A small waterproof servo needs a seal where its lead, three Ø1.1 mm cores side by side, leaves through a 0.85 mm end wall; 50,000 are needed a year. Taking the notch's floor as zero, the lead's axis is at 1.4 mm and the edge of the upper case part closes the notch at 2.5 mm, flat over its outer 0.37 mm and with a sealant-filled groove, 0.55 mm high, behind that; the notch is 4.4 mm wide at its floor, with 5° flared sides and 1 mm corner radii. Behind the wall 1.0 mm is free, down to 2.3 mm below the floor and, over a width of 4.6 mm, up to 4.2 mm above it, and when the lead is tugged a block of hot melt, cast on the cores and into the gaps between them, presses outwards on the seal's inner face.

The seal must close on the wall and on the cores, and stay put under a tug. Rubber does both by squeeze, except in the small gaps where two cores touch, and EPDM stands water. It is pressed in a mould, round a side core that leaves the lead's passage.

The neck follows the notch but is 0.15 mm larger all round, so closing the case compresses it. The passage has three Ø1.0 holes for the Ø1.1 cores, joined by a narrow slot. The slot leaves the gaps where the cores touch open, so the cast block must close them.

Behind the wall sits a 0.8 mm flange. It reaches 1 mm below the notch's floor and 1.55 mm above the joint, which is 1 mm past the sealant's groove, so the tug presses it against both case parts. The upper hook is 4.3 mm wide, to enter the 4.6 mm space.

Outside, a 6 × 3.8 mm base steps down to a 4.9 × 2.5 mm nose, 3.1 mm out. The thinner nose lets the lead bend more gradually than at a bare wall.

CAD program (FreeCAD, mm):

```python
"""Cable boot. The origin lies on the lead's axis, in the outer face of the end wall.
LOWER_JOINT, LEAD_Z, NOTCH_Z and HOOK_TOP count from the case's underside, 3.2 below the notch's floor."""

import math
import FreeCAD as App
import Part
from FreeCAD import Vector

LENGTH = 23
EDGE_R = 0.25
LOWER_JOINT = 5.7
WALL = 0.85
REBATE_H = 0.55  # height of the sealant's groove
CORE_D, LEAD_Z = 1.1, 4.6
NOTCH_W, NOTCH_Z, NOTCH_DRAFT = 4.4, 3.2, 5
BOOT_BASE_W, BOOT_BASE_H, BOOT_BASE_L = 6, 3.8, 1.7
BOOT_NOSE_W, BOOT_NOSE_H, BOOT_L = 4.9, 2.5, 3.1
BOOT_FLANGE_W, BOOT_FLANGE_T, NECK_SQUEEZE, CORE_SQUEEZE = 5.8, 0.8, 0.15, 0.1
HOOK_W = 4.3
HOOK_H = 1
HOOK_TOP = LOWER_JOINT + REBATE_H + HOOK_H
FLANGE_X = LENGTH / 2 - WALL - 0.02  # the inside of the end wall at the notch


def notch(length, squeeze=0.0):
    """The boot's seat in the end wall, length long in x; the boot's neck is larger all round by its squeeze."""
    half, floor, top = NOTCH_W / 2 + squeeze, NOTCH_Z - squeeze, LOWER_JOINT + squeeze
    flare = (top - floor) * math.tan(math.radians(NOTCH_DRAFT))
    outline = Part.makePolygon([Vector(0, -half, floor), Vector(0, half, floor), Vector(0, half + flare, top),
                                Vector(0, -half - flare, top), Vector(0, -half, floor)])
    block = Part.Face(outline).extrude(Vector(length, 0, 0))
    lower = [e for e in block.Edges if e.BoundBox.ZMax < floor + 0.01 and e.BoundBox.XLength > length / 2]
    return block.makeFillet(1 + squeeze, lower)


def rounded_rectangle(x, w, h, r, z=0.0):
    """A wire across x, centred on y = 0 and on z."""
    corners = []
    for i, (sy, sz) in enumerate(((1, 1), (-1, 1), (-1, -1), (1, -1))):
        cy, cz = sy * (w / 2 - r), z + sz * (h / 2 - r)
        angles = [math.radians(90 * i + a) for a in (0, 45, 90)]
        corners.append([Vector(x, cy + r * math.cos(a), cz + r * math.sin(a)) for a in angles])
    edges = []
    for i, points in enumerate(corners):
        edges.append(Part.Arc(*points).toShape())
        edges.append(Part.LineSegment(points[2], corners[(i + 1) % 4][0]).toShape())
    return Part.Wire(edges)


def boot_section(x, w, h):
    return rounded_rectangle(x, w, h, 0.45 * h)


def lead_way(x, squeeze=CORE_SQUEEZE):
    """The passage that grips the three cores of the ribbon, as a face across x."""
    r = (CORE_D - squeeze) / 2
    z = 0.3 * CORE_D / 2
    dy = math.sqrt(r ** 2 - z ** 2)
    a, b = CORE_D - dy, dy  # ends of the slot between two cores

    def arc(*points):
        return Part.Arc(*[Vector(x, py, pz) for py, pz in points]).toShape()

    def line(y1, y2, height):
        return Part.LineSegment(Vector(x, y1, height), Vector(x, y2, height)).toShape()

    return Part.Face(Part.Wire([
        arc((a, -z), (CORE_D + r, 0), (a, z)),
        line(a, b, z),
        arc((b, z), (0, r), (-b, z)),
        line(-b, -a, z),
        arc((-a, z), (-CORE_D - r, 0), (-a, -z)),
        line(-a, -b, -z),
        arc((-b, -z), (0, -r), (b, -z)),
        line(b, a, -z),
    ]))


inner = FLANGE_X - LENGTH / 2
base = Part.makeLoft([boot_section(0, BOOT_BASE_W, BOOT_BASE_H),
                      boot_section(BOOT_BASE_L, BOOT_BASE_W - 0.2, BOOT_BASE_H - 0.1)], True, True)
nose = Part.makeLoft([boot_section(BOOT_BASE_L, BOOT_BASE_W - 0.5, BOOT_BASE_H - 0.4),
                      boot_section((BOOT_BASE_L + BOOT_L) / 2, BOOT_NOSE_W + 0.15, BOOT_NOSE_H + 0.2),
                      boot_section(BOOT_L, BOOT_NOSE_W, BOOT_NOSE_H)], True, False)
nose = nose.makeFillet(EDGE_R, [e for e in nose.Edges if e.CenterOfMass.x > BOOT_L - 0.001])

# The neck is squeezed between the notch and the upper case part, and the flange hooks behind both walls
neck = notch(-inner, NECK_SQUEEZE).translated(Vector(inner, 0, -LEAD_Z))
flange = []
for w, top in ((BOOT_FLANGE_W, LOWER_JOINT), (HOOK_W, HOOK_TOP)):
    h = top - NOTCH_Z + HOOK_H
    outline = rounded_rectangle(inner, w, h, 0.5, NOTCH_Z - HOOK_H - LEAD_Z + h / 2)
    flange.append(Part.Face(outline).extrude(Vector(-BOOT_FLANGE_T, 0, 0)))

boot = base.multiFuse([nose, neck] + flange).removeSplitter()
boot = boot.cut(lead_way(-2 * BOOT_L).extrude(Vector(4 * BOOT_L, 0, 0)))

result = boot
Part.show(result)
```
